A limit switch has to hang inside the front rail of a gantry. Take the rail's inner face and the underside of its top flange as datums. One M5 screw comes through the rail 14 mm below the flange. The switch's two M2 holes, 9.5 mm apart along the rail, lie 20.5 mm from the rail's face, and the switch's top is 6.5 mm below the flange. It must be adjustable by at least 1 mm along the rail, and its screws need a threaded seat from above. A cam on the carriage passes 34 mm from the rail's face and presses the switch lightly. Yearly need: 20.

The rail's face is vertical and the switch hangs from a horizontal one, so a short piece of angle joins them. I saw 30 mm off 30 x 20 x 3 mild steel angle. The 30 mm leg reaches out over the switch and still leaves 4 mm to the passing cam. The 20 mm leg lies on the rail, with a 5.5 mm hole 10.5 mm below the bracket's top.

That puts the top 3.5 mm under the flange, which is the room for the threaded seat. The two switch holes are 4.5 mm for M2 screws, so the switch can be set 1.25 mm either way without slots. There are 5 mm of metal between them. Drilling and paint finish the piece.

The part in CadQuery (millimetres):

```python
"""Switch bracket, drawn upside down: z = 0 is its top, +Z points down in the gantry, and y = 0 is the rail's inner face."""

import cadquery as cq

WALL = 2                                 # steel angle and flat of the frame
SMALL_ANGLE = (30, 20, 3)
PLATE = 3
CLEAR = {3: 3.4, 4: 4.5, 5: 5.5, 6: 6.6}
WIDTH = 280
RAIL_SCREW_Z = 644
SWITCH_Y = -117.5
SWITCH_HOLE_PITCH = 9.5
SWITCH_BRACKET_LENGTH = 30
SWITCH_BRACKET_TOP = 654.5
SWITCH_SET_HOLE = 4.5


def angle_bar(start, end, size):
    """Angle along X, heel on the axis, legs toward +Y and +Z."""
    wide, high, wall = size
    return (
        cq.Workplane("YZ")
        .workplane(offset=start)
        .polyline([(0, 0), (wide, 0), (wide, wall), (wall, wall), (wall, high), (0, high)])
        .close()
        .extrude(end - start)
    )


start = -SWITCH_BRACKET_LENGTH / 2
end = SWITCH_BRACKET_LENGTH / 2

rail_hole = (
    cq.Workplane("XZ")
    .moveTo(0, SWITCH_BRACKET_TOP - RAIL_SCREW_Z)
    .circle(CLEAR[5] / 2)
    .extrude(-PLATE)
)
switch_holes = (
    cq.Workplane("XY")
    .pushPoints([(s * SWITCH_HOLE_PITCH / 2, SWITCH_Y + WIDTH / 2 - WALL) for s in (-1, 1)])
    .circle(SWITCH_SET_HOLE / 2)
    .extrude(PLATE)
)

result = angle_bar(start, end, SMALL_ANGLE).cut(rail_hole).cut(switch_holes)
```
